Battery trays slide by hand into a tubular hull and rest on two rails. Something under each tray must keep it on line, or its far end misses the studs that hold it down.

- Rails: 30 mm square, with inner faces 230 mm apart. The tray's floor lies on top of them.
- Tray: 819 mm long, 4 mm aluminium sheet, loaded with 108 kg of batteries.
- One guide works against each rail. Total side play of the tray: 0.5 to 1.5 mm.
- The tray may arrive up to 8 mm off line.
- Cross-members lie 30 mm below the tray's floor and must be cleared.
- Dry air; moved only at service.
- 24 a year.

The rails carry the weight, so the guide only has to steer. A plain 10 mm square bar of 6061-T6 does that. It is sawn to length and welded under the tray, and hangs 20 mm clear of the cross-members. The weld is a few short beads on the side away from the rail only, as a bead on the other side would foul the rail.

It is 783 mm long, nearly the whole tray, so the tray can't skew far between the rails. Set 0.5 mm from its rail, a pair gives 1 mm of play in all.

Both ends are sawn at 45°, with the short side towards the rail. The slope takes up to 10 mm of sideways error, more than the 8 mm asked, and makes the lead-in with the same cut that sets the length. With both ends alike, the bar fits either side of the tray.

The part in build123d (millimetres):

```python
"""Tray guide."""

from build123d import *

TRAY_FROM = 33
TRAY_TO = 852
TRAY_INSET = 18
GUIDE = 10


def face_of(points):
    return Face(Wire.make_polygon(points))


def chamfered(profile):
    """(diameter, z, chamfer) corners as (radius, z) points."""
    corners, points = [Vector(p[0] / 2, p[1]) for p in profile], []
    for k, (corner, given) in enumerate(zip(corners, profile)):
        sides = (corners[k - 1], corners[(k + 1) % len(corners)])
        points += [corner + (side - corner).normalized() * given[2] for side in sides] if len(given) > 2 else [corner]
    return [(p.X, p.Y) for p in points]


def half_section(profile):
    return face_of([(r, 0, z) for r, z in chamfered(profile)])


def drill(holes, curved=False):
    """Takes the holes out of the piece that is being built; a doubly curved wall takes them as spline faces."""
    cutters = []
    for h in holes:
        mouth, lead = h.tap or h.d, max(2, h.d / 4)
        profile = [(0, lead), (h.sink + 2, lead), (h.sink + 2, 1), (mouth, (mouth - h.sink) / 2)] if h.sink else [(0, lead), (mouth, lead)]
        profile += [(h.tap, -h.tap_depth), (h.d, -h.tap_depth)] * bool(h.tap)
        profile += [(h.d, -h.depth), (0, -h.depth - 0.3 * h.d)]
        cutters.append(h.at * Rot(0, 0, 40) * Solid.revolve(half_section(profile), 360, Axis.Z))
    add([c.transform_geometry(Matrix()) for c in cutters] if curved else cutters, mode=Mode.SUBTRACT)


def plate(outline, thickness, holes=()):
    with BuildPart() as piece:
        extrude(outline, amount=thickness, dir=(0, 0, 1))
        if holes:
            drill(holes)
    return piece.part


GUIDE_L = TRAY_TO - TRAY_FROM - 2 * TRAY_INSET

with BuildSketch() as outline:
    Trapezoid(GUIDE_L, GUIDE, 45)

result = plate(outline.sketch, GUIDE)
```
